- Upright of a cassette elevator: carries the lift's guide rail behind and the wafer track's head on top, 261 above the deck. 120 a year.
- Datum: deck top, middle of deck's front edge; y back, z up.
- Deck: M4 from below (±20,9), (±20,19); 4 mm dowels (±8,11).
- Head: M3 from above (±20,23), dowels (±19,14).
- Rail: 15 wide, base at y 25, seven M3 at 40 pitch about z 130.5. Its 32 mm wide blocks pass at y 29.
- Limit switches on the back: M3 at x 22.5, z 62 and 224.
- Home sensor bracket: faces left at x −18.5, two M5 at y 13.5, z 194 and 211; needs z 162–245 free to its left.
- Two sensor leads, sleeved to 4 mm, run down the back at x ±12.5. One enters at the top, one from the right at z 173–203.
- Load: stalled lift screw at y 73, 250 N.

Straightness of the rail is what counts here, so the column is one piece of 6061 flat bar, 51 x 23 mm, milled in two set-ups. The rail lies in a seat 1 mm deep and 15.3 mm wide, pushed against its left shoulder.

The rail's blocks pass only 3 mm off the back, and a sleeved lead is 4 mm thick. Two T-slots therefore take the leads inside. A sleeve is pressed in through a 3.2 mm mouth, and the 1 mm lips hold it there. Open bays at the upper ends let the leads turn in.

A notch in the left side makes room for the home sensor and gives its bracket a flat face.

The notch leaves 44 mm of width. Counting only the 17.5 mm of depth in front of the T-slots, the stalled screw gives 250 x 61 / (44 x 17.5² / 6), about 7 MPa.

The holes in both ends and in the notch are made in a jig.

The model, in CadQuery:

```python
"""Column. Origin: on the deck, at the middle of its front edge.

The constants give heights (DECK_Z, COLUMN_TOP, NOTCH_Z and so on) from the host's floor, 157 below the deck's top.
"""

import cadquery as cq

PITCH = {2: 0.4, 3: 0.5, 4: 0.7, 5: 0.8, 6: 1}
TAP_ROOM = 3  # pitches of drilled hole under a blind thread
LEAD_IN = 0.4  # chamfer at dowel holes
DOWEL_TIGHT, DOWEL_FREE = 3.98, 4.02  # reamed: an m6 dowel is pressed into the lower piece and slips into the upper
DECK_Z = 157
COLUMN_W, COLUMN_Y, COLUMN_TOP = 51, 3, 418
COLUMN_D = 23
COLUMN_BACK, COLUMN_H = COLUMN_Y + COLUMN_D, COLUMN_TOP - DECK_Z
NOTCH_X, NOTCH_Z = -18.5, (319, 402)
NOTCH_R = 3.2  # left by the end mill
COLUMN_SCREWS = [(x, y) for x in (-20, 20) for y in (9, 19)]
COLUMN_DOWELS = [(-8, 11), (8, 11)]
HEAD_SCREWS = [(-20, 23), (20, 23)]  # behind the front shaft, so that the head comes off as a unit
HEAD_DOWELS = [(-19, 14), (19, 14)]
COLUMN_TAP, COLUMN_M3_TAP, HEAD_SCREW_TAP, HOME_SCREW_TAP, DOWEL_HOLE = 12, 8, 10, 11, 7.5  # depths
GROOVE_X, GROOVE_W, GROOVE_D = 12.5, 6, 5.5  # two T-slots for sensor leads in the column's back
GROOVE_MOUTH = 3.2
GROOVE_LIP = 1
GROOVE_BAYS = [(-GROOVE_X - GROOVE_W / 2, -GROOVE_X + GROOVE_W / 2, 400, COLUMN_TOP + GROOVE_W),
               (GROOVE_X - GROOVE_W / 2, 24, 330, 360)]  # left, right, bottom and top of the bays in which the leads turn in
BAY_R = 2.5
RAIL_W = 15
RAIL_PITCH = 40
RAIL_HOLES = 7
RAIL_SEAT_D, RAIL_SEAT_PLAY = 1, 0.3  # the rail lies against the seat's left shoulder
RAIL_Y, RAIL_Z = COLUMN_BACK - RAIL_SEAT_D, 287.5
RAIL_SCREW_Z = [RAIL_Z + RAIL_PITCH * (k - RAIL_HOLES // 2) for k in range(RAIL_HOLES)]
LIFT_RANGE, OVERTRAVEL = (-87, 53), 3  # the bumpers stand this far beyond the range, the limit switches half as far
HOME_SCREW_Y = 13.5
HOME_SCREW_Z = (351, 368)
FLAG_Z = (319, 338)
LIMIT_X = 22.5
LIMIT_SPOT = 7.5
LIMIT_HOLE = -4
LIMIT_Z = [edge + end + way * OVERTRAVEL / 2 - LIMIT_SPOT for edge, end, way in zip(FLAG_Z, LIFT_RANGE, (-1, 1))]


def turned(*profile):
    """A cutter below the origin, from its (radius, z) profile."""
    return cq.Workplane("XZ").polyline(profile).close().revolve(360, (0, 0, 0), (0, 1, 0)).val()


def blind_thread(m, depth):
    d = m - PITCH[m]
    drilled = depth + TAP_ROOM * PITCH[m]
    return turned((0, 0), (m / 2, 0), (m / 2, -depth), (d / 2, -depth), (d / 2, -drilled), (0, -drilled - 0.3 * d))


def dowel_hole(d, depth):
    return turned((0, 0), (d / 2 + LEAD_IN, 0), (d / 2, -LEAD_IN), (d / 2, -depth), (0, -depth - 0.3 * d))


def holes(plane, origin, points, cutter):
    """Copies of the cutter at points of a plane whose normal points out of the material."""
    return (
        cq.Workplane(plane, origin=origin)
        .pushPoints(points)
        .eachpoint(lambda loc: cutter.moved(loc), useLocalCoordinates=True)
    )


COLUMN_M3 = [(LIMIT_X, z + LIMIT_HOLE) for z in LIMIT_Z]

low, high = (z - DECK_Z for z in NOTCH_Z)
w = COLUMN_W / 2
column = (
    cq.Workplane("XZ", origin=(0, COLUMN_BACK, 0))
    .polyline([(-w, 0), (w, 0), (w, COLUMN_H), (-w, COLUMN_H), (-w, high), (NOTCH_X, high), (NOTCH_X, low), (-w, low)])
    .close()
    .extrude(COLUMN_D)
    .edges("|Y and (not <X) and (not >X)")
    .fillet(NOTCH_R)
)

for x, (left, right, low, high) in zip((-GROOVE_X, GROOVE_X), GROOVE_BAYS):
    # a T-slot from the foot up into its bay
    foot = cq.Workplane("XY", origin=(x, COLUMN_BACK - GROOVE_D, 0))
    length = low + BAY_R - DECK_Z
    slot = foot.box(GROOVE_W, GROOVE_D - GROOVE_LIP, length, centered=(True, False, False))
    mouth = foot.box(GROOVE_MOUTH, GROOVE_D, length, centered=(True, False, False))
    bay = (
        cq.Workplane("XY", origin=(left, COLUMN_BACK - GROOVE_D, low - DECK_Z))
        .box(right - left, GROOVE_D, high - low, centered=False)
        .edges("|Y")
        .fillet(BAY_R)
    )
    column = column.cut(slot.union(mouth)).cut(bay)

rail_seat = cq.Workplane("XY", origin=(-RAIL_W / 2, RAIL_Y, 0)).box(
    RAIL_W + RAIL_SEAT_PLAY, RAIL_SEAT_D, COLUMN_H, centered=False
)
column = column.cut(rail_seat)

# local coordinates are (z, x) on ZX, (z, y) on ZY and (y, x) on YX
m3 = blind_thread(3, COLUMN_M3_TAP)
column = (
    column
    .cut(holes("ZX", (0, RAIL_Y, 0), [(z - DECK_Z, 0) for z in RAIL_SCREW_Z], m3))
    .cut(holes("ZX", (0, COLUMN_BACK, 0), [(z - DECK_Z, x) for x, z in COLUMN_M3], m3))
    .cut(holes("ZY", (NOTCH_X, 0, 0), [(z - DECK_Z, HOME_SCREW_Y) for z in HOME_SCREW_Z], blind_thread(5, HOME_SCREW_TAP)))
    .cut(holes("YX", (0, 0, 0), [(y, x) for x, y in COLUMN_SCREWS], blind_thread(4, COLUMN_TAP)))
    .cut(holes("XY", (0, 0, COLUMN_H), HEAD_SCREWS, blind_thread(3, HEAD_SCREW_TAP)))
    .cut(holes("YX", (0, 0, 0), [(y, x) for x, y in COLUMN_DOWELS], dowel_hole(DOWEL_FREE, DOWEL_HOLE)))
    .cut(holes("XY", (0, 0, COLUMN_H), HEAD_DOWELS, dowel_hole(DOWEL_TIGHT, DOWEL_HOLE)))
)

result = column
```
